This cover closes the rear of a motor with brake and encoder, and has to come off without tools.

Zero is the seam with the front sleeve; lengths run rearward from it, heights from the motor axis, in mm. At the seam the sleeve is 59.9 wide and 61.1 high outside. At top and bottom it carries a tab, outer face at 29.1, with a window 6.6 wide whose rear edge lies about 5.4 past the seam and slopes outward to the rear, at 35° to the axis. The motor ends at 13. A brake 50 in diameter follows to 35, then a board, and leads that turn back by 71. The leads leave through a rubber grommet, which needs an opening 20 by 18 in a flat wall 1.8 thick, centred at 53 on the side away from the machine.

Inside it reaches about 80 °C, and V-0 is asked. 6,000 a year.

Without tools means a snap, so the cover is moulded in PC-ABS V0, stiff enough as a box and springy in a thin tongue.

It carries on the sleeve's outside with the same 0.5° draft and a 1.8 mm wall, and is 74 mm long to clear the leads. The grommet's opening sits in its far side.

Two 15 mm slits free a tongue at top and at bottom. Each is 1.24 mm thick and carries a 0.8 mm barb. To pass the tab it springs 0.6 mm over about 9.6 mm: 1.5 × 1.24 × 0.6 / 9.6² = 1.2 % strain, which PC-ABS bears repeatedly. At a firm pull the barb's square back rides up the slope of the tab's window, through the same 0.6 mm, and the cover comes off.

The snap holds only the front. Four ribs in the corners reach to 0.12–0.18 mm from the brake and steady the rear, with a sloped lead-in so that the cover finds its place unseen. Their draft thickens them from 1 mm at the front to 1.8 mm at the closed end, where they match the wall and may leave a faint sink outside.

The part in FreeCAD (millimetres):

```python
"""Motor cover."""

import FreeCAD as App
import Part
from FreeCAD import Vector
from math import radians, tan

MOULD_PLAY = 0.2
BODY_Y = 10
BODY_L = 580
BODY_END = BODY_Y + BODY_L
HOUSING_L = 30
PLATE_Y = BODY_END + HOUSING_L
BELT_PITCH = 3
BELT_TEETH = 76
PULLEY_TEETH = 32
MOTOR_X = -(BELT_TEETH - PULLEY_TEETH) * BELT_PITCH / 2
BRAKE_D = 50
COVER_W, COVER_H, COVER_R, COVER_WALL, COVER_DRAFT, COVER_EDGE_R = 60.6, 61.8, 6, 1.8, 0.5, 4.5
SLEEVE_L, COVER_L = 41, 74
SEAM_HALF = COVER_H / 2 - SLEEVE_L * tan(radians(COVER_DRAFT))
SLIT_X, SLIT_W, SLIT_L = 12.5, 1.2, 15
TAB_OUT = 29.1
BARB_W = 6
BARB_H = 0.8
BARB_FROM = 2
BARB_TO = 5.4
STAY_FROM, STAY_T, STAY_ANGLE, STAY_LEAD_IN = 26, 1, 45, 1.5  # the cover's corner ribs, which bear on the brake
GROMMET_Y = 526
GROMMET_L = 24
GROMMET_W = 22
GROMMET_LAP = 2
GROMMET_X = MOTOR_X - COVER_W / 2 + (PLATE_Y - GROMMET_Y) * tan(radians(COVER_DRAFT))


def prism(corners, width):
    """A prism through corners (y, z), centred across x."""
    points = [Vector(-width / 2, y, z) for y, z in corners]
    return Part.Face(Part.makePolygon(points + points[:1])).extrude(Vector(width, 0, 0))


def rounded_rectangle(width, height, radius, z):
    """A wire at height z, centred on the z axis."""
    x, y = width / 2 - radius, height / 2 - radius
    arcs = [Part.makeCircle(radius, Vector(cx, cy, z), Vector(0, 0, 1), angle, angle + 90)
            for cx, cy, angle in ((x, y, 0), (-x, y, 90), (-x, -y, 180), (x, -y, 270))]
    edges = []
    for arc, following in zip(arcs, arcs[1:] + arcs[:1]):
        edges += [arc, Part.makeLine(arc.Vertexes[-1].Point, following.Vertexes[0].Point)]
    return Part.Wire(edges)


def cover_taper(start, length, inset=0.0):
    """A length of the one drafted tube that sleeve and motor cover share."""
    wires = []
    for z in (0, length):
        less = inset + (start + z) * tan(radians(COVER_DRAFT))
        wires.append(rounded_rectangle(COVER_W - 2 * less, COVER_H - 2 * less, COVER_R - less, z))
    return Part.makeLoft(wires, True, True)


def cover_skin(inset=0.0):
    length = COVER_L - inset
    skin = cover_taper(SLEEVE_L, length, inset)
    return skin.makeFillet(COVER_EDGE_R - inset, [e for e in skin.Edges if e.CenterOfMass.z > length - 0.01])


def stay(angle):
    """A corner rib, which thickens with the draft towards the cover's end."""
    wires = []
    for z in (STAY_FROM, COVER_L):
        grow = (z - STAY_FROM) * tan(radians(COVER_DRAFT))
        x1 = BRAKE_D / 2 + MOULD_PLAY - grow
        x2 = BRAKE_D / 2 + MOULD_PLAY + COVER_W / 2 + grow
        y = STAY_T / 2 + grow
        wires.append(Part.makePolygon([Vector(x1, -y, z), Vector(x2, -y, z), Vector(x2, y, z),
                                       Vector(x1, y, z), Vector(x1, -y, z)]))
    return Part.makeLoft(wires, True, True).rotated(Vector(0, 0, 0), Vector(0, 0, 1), angle)


def grommet_window(reach):
    """The opening for the grommet in the cover's far side"""
    length, width = GROMMET_L - 2 * GROMMET_LAP, GROMMET_W - 2 * GROMMET_LAP
    x = GROMMET_X - MOTOR_X + COVER_WALL + 0.3
    z = PLATE_Y - SLEEVE_L - GROMMET_Y
    window = Part.makeBox(reach, width, length, Vector(x - reach, -width / 2, z - length / 2))
    return window.makeFillet(2.5, [e for e in window.Edges if e.BoundBox.XLength > reach / 2])


def barb_window(reach):
    """The room behind both barbs; it opens through the lower tongue only"""
    tongue = [(TAB_OUT + MOULD_PLAY - z * tan(radians(COVER_DRAFT)), z) for z in (BARB_TO, SLIT_L)]
    return prism([*tongue, (TAB_OUT - reach, SLIT_L), (TAB_OUT - reach, BARB_TO)], BARB_W)


def slits(side, reach):
    """The two slits that free a tongue."""
    y = side * (SEAM_HALF - COVER_WALL - 0.3 + reach / 2)
    return [Part.makeBox(SLIT_W, reach, SLIT_L, Vector(x - SLIT_W / 2, y - reach / 2, 0)) for x in (-SLIT_X, SLIT_X)]


relief = TAB_OUT + MOULD_PLAY
lead_in = Part.makeCone(BRAKE_D / 2 + STAY_LEAD_IN, BRAKE_D / 2, 2 * STAY_LEAD_IN, Vector(0, 0, STAY_FROM))
room = cover_skin(COVER_WALL).cut([stay(STAY_ANGLE + 90 * i).cut(lead_in) for i in range(4)])
cover = cover_skin().cut(room)

# the tongues are thinner than the wall, to spring over the sleeve's tabs
relief_top = relief - SLIT_L * tan(radians(COVER_DRAFT))
cover = cover.cut(prism([(-relief, 0), (relief, 0), (relief_top, SLIT_L), (-relief_top, SLIT_L)], 2 * SLIT_X))

barbs = []
for s in (1, -1):  # barbs
    barb = [(s * (relief + 0.2), BARB_FROM), (s * relief, BARB_FROM), (s * (relief - BARB_H), BARB_TO - 0.8),
            (s * (relief - BARB_H), BARB_TO), (s * (relief + 0.2), BARB_TO)]
    barbs.append(prism(barb, BARB_W))
cover = cover.fuse(barbs).removeSplitter()
cover = cover.cut([*slits(1, 4), *slits(-1, 4), barb_window(COVER_H), grommet_window(4)])

result = cover.removeSplitter()
Part.show(result)
```
